Datum: the latch's stem axis and the door's inner face; x runs toward the door jamb, depth runs inward.
- Fixed catch that stops a sliding display door from moving away from its jamb while the latch is shut.
- Latch cam: 14 mm wide, 3 mm thick, 15 to 18 mm deep, reaching 35 mm from the stem. Shut, it points square to x; to open, it swings 90 degrees toward the jamb.
- Jamb: 40 mm aluminium tube, 6061-T6. Its face is at x = 63 mm and ends 18.5 mm deep; its corners are rounded to 4 mm, so the flat ends 14.5 mm deep.
- The door slides through everything at depth 0 and outward.
- Load: a 300 N pull on the door.
- 800 a year, two to a vehicle; it is touched when goods are taken out.

The cam needs something to hook behind, and the only fixed thing nearby is the jamb. So the keeper is a flat arm that reaches back from it, past the stem. It is 83 mm long, 3 mm thick, and set 22 mm to one side of the stem, where only the shut cam reaches it.

A notch 4 mm deep takes the cam. Its hooked end stands 0.3 mm from the cam's edge, so the door hardly rattles, and its floor is 0.5 mm clear. It runs 36 mm toward the jamb to let the cam swing in and out.

Below the notch 11.5 mm of metal remains. The pull acts about 8 mm off its middle, which makes roughly 44 MPa. At the jamb the arm widens toward the door, for a 10.5 mm weld seam on the flat of the tube that still clears the door by 4 mm. The pull acts 7.25 mm off the seam's middle, which makes roughly 49 MPa in a weld as thick as the plate. That is the most in the part, but under half of the 105 MPa or so at which welded 6061 yields.

The metal holds, but the door does not stay shut. The hooked end pushes the cam toward the jamb, which is its way open, 22 to 25 mm from the stem: 300 N x 23.5 mm is about 7 N·m. Nothing in the keeper stops that turn, and a detent that fingers can turn by a 30 mm knob holds far less. So as drawn the 300 N pull is not met. The keeper can stay, but the latch must change to one that locks when shut and holds at least 7 N·m on its cam.

It is laser cut from 6061-T6 to weld to the jamb, tumbled to take off sharp edges, and painted.

The part in CadQuery (millimetres):

```python
"""Keeper. z runs outward from the door's inner face, so depth is -z; y runs along the shut cam."""

import cadquery as cq

SHEET = 3
KEEPER_L = 63

reach = KEEPER_L

plate = (
    cq.Workplane("XZ", origin=(0, 22, 0))
    .polyline([(-20, -30), (reach, -30), (reach, -4), (reach - 15, -14.5), (-20, -14.5)])
    .close()
    .extrude(-SHEET)
)
plate = plate.edges("|Y").edges("<X").edges("<Z").fillet(5)
plate = plate.edges("|Y").edges("<X").edges(">Z").fillet(2)

notch = (
    cq.Workplane("XZ", origin=(0, 22, 0))
    .moveTo(-7.3, -18.5)
    .rect(36 + 7.3, 18.5, centered=False)
    .extrude(-SHEET)
)

result = plate.cut(notch)
```
